Inside the middle module of a walking robot, one part has to hold a drive motor, a circuit board and the tops of two guide rods. Datum: x from the module's centre, y from the motor shaft, z from the tops of the supporting bosses.

- Bosses: (52.5, -15.5), (52.5, 63), (-52.5, 63), (-52.5, 6).
- Motor: 37 mm gearbox, face at x = 42, shaft outward at z = 26.7 in a 12 mm boss. M3 threads, 3 mm deep, at y = ±13.4, z = 25.9 and 41.4. It pushes with up to 145 N.
- Rods: 6 mm, at x = ±35, y = 25, ending at z = 43. A carrier that slides on them fixes their pitch and rises to z = 38.5. Tipping loads their tops with about 100 N together.
- Board: 80 x 46 mm, holes at x = ±33, y = 35 and 66.
- The cover's ceiling is at z = 59.
- 1,500 a year.

Three jobs at right angles suit one folded sheet. It is a hat: two legs with feet on the bosses, and a shelf between them. At 1,500 a year a laser and a press brake do it without a stamping die, and 5052 folds well.

The shelf's underside is at 39.5 mm, 1 mm above the risen carrier, and the board stands over it on clinched standoffs. One leg runs on past the shelf and higher, to take the motor's upper screws. A 12.3 mm hole there pilots the motor's boss.

The sheet is 2.28 mm thick for a plain reason: an M3 x 5 screw then enters the motor by 2.7 mm and cannot reach its gears.

The rods need closer holes than a laser cuts, and folding would shift them. So their seats are made after bending, in one jig. One is reamed to 6.02 mm; the other is broached to a slot with 0.5 mm of float each way, because the carrier already sets the pitch and two round holes would bind it.

CAD program (FreeCAD, mm):

```python
"""Middle bracket. Its shelf also holds the upper ends of the two guide rods.

x and y are the brief's; z = 0 lies 58.5 below the tops of the bosses.
"""

import math
import FreeCAD as App
import Part
from FreeCAD import Vector

CLEAR = 3.4  # hole that passes a 2.9 or M3 screw
WEB_Z = 100  # back of the rack that the motor's pinion drives; the shaft's height follows from it
RACK_MODULE = 1.5
RACK_H = 6.6
RACK_LINE = WEB_Z - RACK_H + RACK_MODULE
PINION_TEETH = 12
PINION_SHIFT = 0.35
PINION_R = PINION_TEETH * RACK_MODULE / 2
SLIDER_PLAY = 0.2
PINION_Z = RACK_LINE - PINION_R - PINION_SHIFT * RACK_MODULE - SLIDER_PLAY
BRACKET_T, BRACKET_IN, BRACKET_FOOT, BRACKET_LOW, SHELF_Z = 2.28, 42, 56.5, 58.5, 98  # sheet of 0.09 inch, so that an M3 x 5 stays off the motor's gears
MIDDLE_BRACKET, SHORT_LEG_TOP = (-20, 1, 19, 71), 72
BRACKET_TOP, MOTOR_PILOT, STANDOFF_HOLE = 105, 12.3, 4.2
MIDDLE_BRACKET_SCREWS = [(52.5, -15.5), (52.5, 63), (-52.5, 63), (-52.5, 6)]
BOARD_L = 46
BOARD_HOLES = [(x, y) for x in (-33, 33) for y in (-13, 18)]
SHAFT_OFF = 7
MOTOR_RING = 31
MIDDLE_MOTOR_Y = -25
ROD_X = 35
ROD_D = 6
ROD_FLOAT = 0.5
SIDES = (1, -1)


def outline(points):
    """The face inside corners (x, y) or (x, y, radius), listed anticlockwise."""
    corners = []
    for before, here, after in zip(points[-1:] + points[:-1], points, points[1:] + points[:1]):
        at, radius = Vector(here[0], here[1], 0), here[2] if len(here) > 2 else 0
        a, b = ((Vector(p[0], p[1], 0) - at).normalize() for p in (before, after))
        half = a.getAngle(b) / 2
        run, rise = radius / math.tan(half), radius / math.sin(half) - radius
        corners.append((at + a * run, at + (a + b).normalize() * rise, at + b * run) if radius else (at,))
    edges = []
    for corner, following in zip(corners, corners[1:] + corners[:1]):
        if len(corner) == 3:
            edges.append(Part.Arc(*corner).toShape())
        edges.append(Part.LineSegment(corner[-1], following[0]).toShape())
    return Part.Face(Part.Wire(edges))


def both_sides(half):
    """An outline that is symmetric about x = 0, from its right half."""
    return half + [(-p[0], *p[1:]) for p in half[::-1] if p[0]]


def oblong(x, y, wide, long, radius=0):
    return [(x + i * wide / 2, y + j * long / 2, radius) for i, j in ((1, -1), (1, 1), (-1, 1), (-1, -1))]


def prism(points, start, end):
    """The outline at height start, drawn to height end."""
    return outline(points).translated(Vector(0, 0, start)).extrude(Vector(0, 0, end - start))


def along_y(section, start, end):
    """A section of corners (x, z), drawn along y."""
    face = outline(section)
    face.Placement = App.Placement(Vector(0, start, 0), App.Rotation(Vector(1, 0, 0), 90))
    return face.extrude(Vector(0, end - start, 0))


def along_x(section, start, end):
    """A section of corners (y, z), drawn along x."""
    face = outline(section)
    face.Placement = App.Placement(Vector(start, 0, 0), App.Rotation(Vector(1, 1, 1), 120))
    return face.extrude(Vector(end - start, 0, 0))


def peg(at, d, start, end):
    """A round hole, d across, from height start to height end."""
    return Part.makeCylinder(d / 2, end - start, Vector(at[0], at[1], start))


def polar(radius, count, first=0):
    return [(radius * math.cos(a), radius * math.sin(a)) for a in (math.radians(first + 360 * k / count) for k in range(count))]


def shifted(points, x, y):
    return [(p[0] + x, p[1] + y, *p[2:]) for p in points]


def slide_motor_holes():
    """(y, z) of four of the six threads in the gearbox's front."""
    return [(y, PINION_Z + SHAFT_OFF + z) for y, z in polar(MOTOR_RING / 2, 6, 30) if abs(y) > 1]


def board_y(bracket):
    return bracket[-1] - BOARD_L / 2


RODS = [(side * ROD_X, 0) for side in SIDES]
ROD_SEAT = ROD_D + 0.02
ROD_SLOT = (ROD_SEAT + 2 * ROD_FLOAT, ROD_SEAT, 1)


def rod_seats(y, start, end):
    """A reamed hole for the first rod, and for the second a slot that lets it float toward the first: the carrier alone sets their pitch."""
    fixed, floating = shifted(RODS, 0, y)
    return [peg(fixed, ROD_SEAT, start, end), prism(oblong(*floating, *ROD_SLOT), start, end)]


def shelf_window(stations):
    return oblong(0, board_y(stations), 2 * BOARD_HOLES[-1][0] - 16, BOARD_L - 20, 5)


stations = MIDDLE_BRACKET
screws = MIDDLE_BRACKET_SCREWS
seats = rod_seats(-MIDDLE_MOTOR_Y, SHELF_Z, SHELF_Z + BRACKET_T)

t, (first, other, shelf, last) = BRACKET_T, stations
leg, low, top = BRACKET_IN + t, BRACKET_LOW, SHELF_Z + t
leg_top = SHELF_Z - 2 * t
foot = [(BRACKET_IN, low, 2 * t), (BRACKET_FOOT, low), (BRACKET_FOOT, low + t), (leg, low + t, t)]

hat = along_y(both_sides([(BRACKET_IN, SHELF_Z, t)] + foot + [(leg, top, 2 * t)]), first, last)
# in front of the shelf only the legs remain, the left one short and low
hat = hat.cut(Part.makeBox(2 * BRACKET_FOOT, shelf - first, BRACKET_TOP - leg_top, Vector(-BRACKET_FOOT, first, leg_top)))
hat = hat.cut(Part.makeBox(BRACKET_FOOT, shelf - first, BRACKET_TOP - SHORT_LEG_TOP, Vector(-BRACKET_FOOT, first, SHORT_LEG_TOP)))
hat = hat.cut(Part.makeBox(BRACKET_FOOT, other - first, BRACKET_TOP, Vector(-BRACKET_FOOT, first, 0)))
# the motor's plate, clear of the shelf's bend
hat = hat.fuse(along_x([(first, leg_top), (shelf - t, leg_top), (shelf - t, BRACKET_TOP, 4), (first, BRACKET_TOP, 4)], BRACKET_IN, leg))
hat = hat.removeSplitter()

holes = [Part.makeCylinder(CLEAR / 2, t, Vector(BRACKET_IN, y, z), Vector(1, 0, 0)) for y, z in slide_motor_holes()]
holes.append(Part.makeCylinder(MOTOR_PILOT / 2, t, Vector(BRACKET_IN, 0, PINION_Z), Vector(1, 0, 0)))  # pilots the motor's boss
holes += [peg(at, CLEAR, low, low + t) for at in screws]
holes += [peg(at, STANDOFF_HOLE, SHELF_Z, top) for at in shifted(BOARD_HOLES, 0, board_y(stations))]  # M3 clinch standoffs
holes.append(prism(shelf_window(stations), SHELF_Z, top))
holes += seats
for hole in holes:
    hat = hat.cut(hole)

result = hat
Part.show(result)
```
